This is the lower half of a swivelling wheel turret under a mopping robot. It closes the gear housing and fills the round opening in the robot's underside, so that splashes stay out. Take heights from the floor and lengths from the pivot axis. The opening has a radius of 33 mm. The upper half meets it at 14 mm: a housing of 26.4 by 22.6 mm, and two 5.5 mm bosses, 15.6 mm ahead and behind, which reach down to 13.2 and take 2.6 × 8 mm tapping screws from below. The 3 mm axle lies at 14 mm in two bushes, 6 mm across, from 15.4 to 19.4 mm out on each side. Inside the housing it carries a gear of 15 mm diameter. Wheels of 28 mm diameter and 7 mm width stand 24 mm out. The wheels push upward in use; lifted, they hang here with less than 0.3 N. Small sills need 2.5 mm of clearance. Yearly: 200,000.

The load is slight, so the opening and the axle settle the shape. It is an ABS moulding whose cavity forms the smooth underside.

A disc of 32 mm radius and 1.8 mm thickness lies 3 mm above the floor. It leaves 1 mm all round to the opening, so it swivels freely and lets little spray past. Two slots, 8.6 by 23 mm, pass the tyres with 0.8 mm at each side and about 1 mm at the ends.

A wall rises to 14 mm and continues the upper housing round the gears. Outside it, saddles 3 mm wide stand under the axle's bushes and form the lower halves of their seats. The screws then clamp each bush between the two halves.

Two posts of 9 mm take the upper half's bosses in sockets 0.8 mm deep, which line the halves up before the screws go in. Their screws sit deep in 5.6 mm wells, so no head can catch on a sill.

The model, in build123d:

```python
"""Turret bottom."""

import math
from build123d import *

WALL = 2
DRAFT = 1
LEAST_DRAFT = 0.6
LEAD = 0.3  # lead-in of bores and spigots
CORNER, ROOT = WALL / 2, 0.6  # inside radii: between walls, and at the roots of ribs, bosses and thin walls
PLAY = 0.15  # on the diameter, between a boss and its socket
BOSS_D = 5.5
CLEAR_D = 2.9
DRIVER_D = 6
CUP_D = 9.6
SKIRT_R = 112.5
SEAT_DEEP = 0.8
END_PLAY = 0.2
SEAT_PRESS = 0.03  # on the diameter: the split seats grip the axle's bushes
BUSH_D = 6
BUSH_L = 4
BUSH_SEAT_D = 10
SHAFT_WAY_D = 3.4
AXLE_Z = 14
TRACK = 48
TYRE_W = 7
HUB_L = 9
TURRET_R = 32
TURRET_Z = 3
TURRET_W = 26.4
TURRET_L = 22.6
TURRET_SCREW_Y = 15.6
HUB_FACE = (TRACK - HUB_L) / 2
AXLE_BUSH_X, SADDLE_W = HUB_FACE - END_PLAY / 2 - BUSH_L, 3
TURRET_SEAT_Z = AXLE_Z - SEAT_DEEP


def lean(height, draft=DRAFT):
    return abs(height) * math.tan(math.radians(draft))


def turned(*corners):
    """A body of revolution about Z, from the corners (r, z) of its section; a third number rounds that corner."""
    with BuildPart() as body:
        with BuildSketch(Plane.XZ) as section:
            Polygon(*[corner[:2] for corner in corners], align=None)
            for r, z, radius in (corner for corner in corners if len(corner) == 3):
                fillet(section.vertices().sort_by_distance((r, z, 0))[0], radius)
        revolve(axis=Axis.Z)
    return body.part


def drafted(outline, root, tip, draft=DRAFT):
    """The outline at height root, drawn up or down to height tip and narrowing on the way."""
    with BuildPart() as body:
        extrude(outline, abs(tip - root), taper=draft)
    return Pos(0, 0, root) * (body.part if tip > root else body.part.mirror(Plane.XY))


def oblong(length, width, corner=0, at=(0, 0), turn=0):
    with BuildSketch() as outline:
        with Locations(Location(at, turn)):
            if corner >= width / 2:
                SlotOverall(length, width)
            elif corner:
                RectangleRounded(length, width, corner)
            else:
                Rectangle(length, width)
    return outline.sketch


def post(d, root, tip, draft=DRAFT):
    """A round post, d across at its chamfered tip."""
    back = math.copysign(LEAD, root - tip)
    return turned((0, root), (d / 2 + lean(tip - root, draft), root), (d / 2, tip + back), (d / 2 - LEAD, tip), (0, tip))


def bore(d, mouth, end, draft=0):
    """A cored hole with a lead-in at its mouth, d across at its far end."""
    wide = d / 2 + lean(end - mouth, draft)
    return turned((0, mouth), (wide + LEAD, mouth), (wide, mouth + math.copysign(LEAD, end - mouth)), (d / 2, end), (0, end))


def fence(outline, thick, root, tip):
    """A wall just inside an outline, drafted inside and out; outline(inset) gives the sketch."""
    with BuildPart() as wall:
        add(drafted(outline(0), root, tip))
        add(drafted(outline(thick - lean(tip - root)), tip, root), mode=Mode.SUBTRACT)
    return wall.part


def roots(part, z, way=1):
    """The inside corners where walls stand on a floor at height z (way 1), or hang from a roof (way -1)."""
    level = {edge for face in part.faces().filter_by(Plane.XY) if abs(face.center().Z - z) < 0.01 for edge in face.edges()}
    return [edge for face in part.faces() if way * (face.center().Z - z) > 0.01 for edge in face.edges() if edge in level]


def rooted(body, z, radius=ROOT):
    """A wall, rib or boss with a radius all round its foot, where it meets the floor or roof at height z."""
    way = math.copysign(1, body.center().Z - z)
    floor = Plane((0, 0, z), z_dir=(0, 0, way))
    with BuildPart() as feature:
        add(body)
        with BuildSketch(floor):
            Circle(2 * SKIRT_R)
        extrude(amount=-WALL)
        fillet(roots(feature.part, z, way), radius)
        split(bisect_by=floor)
    return feature.part


TURRET_SCREWS = [(0, -TURRET_SCREW_Y), (0, TURRET_SCREW_Y)]


def turret_outline(inset):
    return oblong(TURRET_W - 2 * inset, TURRET_L - 2 * inset, 3.5 - inset)


def along_axle(d, start, end):
    with BuildPart() as way:
        with Locations(((start + end) / 2, 0, AXLE_Z)):
            Cylinder(d / 2, abs(end - start), rotation=(0, 90, 0))
    return way.part


def axle_way():
    """The axle's room, and the split seats of its two bushes."""
    return [along_axle(SHAFT_WAY_D + 0.6, -HUB_FACE, HUB_FACE), *[along_axle(BUSH_D - SEAT_PRESS, side * AXLE_BUSH_X, side * HUB_FACE) for side in (-1, 1)]]


floor, seat = TURRET_Z + 1.8, TURRET_SEAT_Z
with BuildPart() as bottom:
    with BuildSketch(Plane.XY.offset(TURRET_Z)):
        Circle(TURRET_R)
        with Locations((-TRACK / 2, 0), (TRACK / 2, 0)):
            RectangleRounded(TYRE_W + 1.6, 23, 1.5, mode=Mode.SUBTRACT)
    extrude(amount=floor - TURRET_Z)
    add(fence(lambda inset: turret_outline(inset - 0.1), WALL + 0.2, floor, AXLE_Z))
    fillet(roots(bottom.part, floor), CORNER)
    for side in (-1, 1):  # saddles under the axle's bushes
        add(rooted(drafted(oblong(SADDLE_W, BUSH_SEAT_D, at=(side * (AXLE_BUSH_X + BUSH_L / 2), 0)), floor, AXLE_Z, LEAST_DRAFT), floor))
    with Locations(*TURRET_SCREWS):
        add(rooted(post(CUP_D - 0.6, floor, AXLE_Z), floor))
        add(bore(BOSS_D + PLAY, AXLE_Z, seat), mode=Mode.SUBTRACT)
        add(bore(DRIVER_D - 0.4, TURRET_Z, seat - WALL, DRAFT), mode=Mode.SUBTRACT)
        add(bore(CLEAR_D, seat - WALL, seat), mode=Mode.SUBTRACT)
    add(axle_way(), mode=Mode.SUBTRACT)

result = bottom.part
```
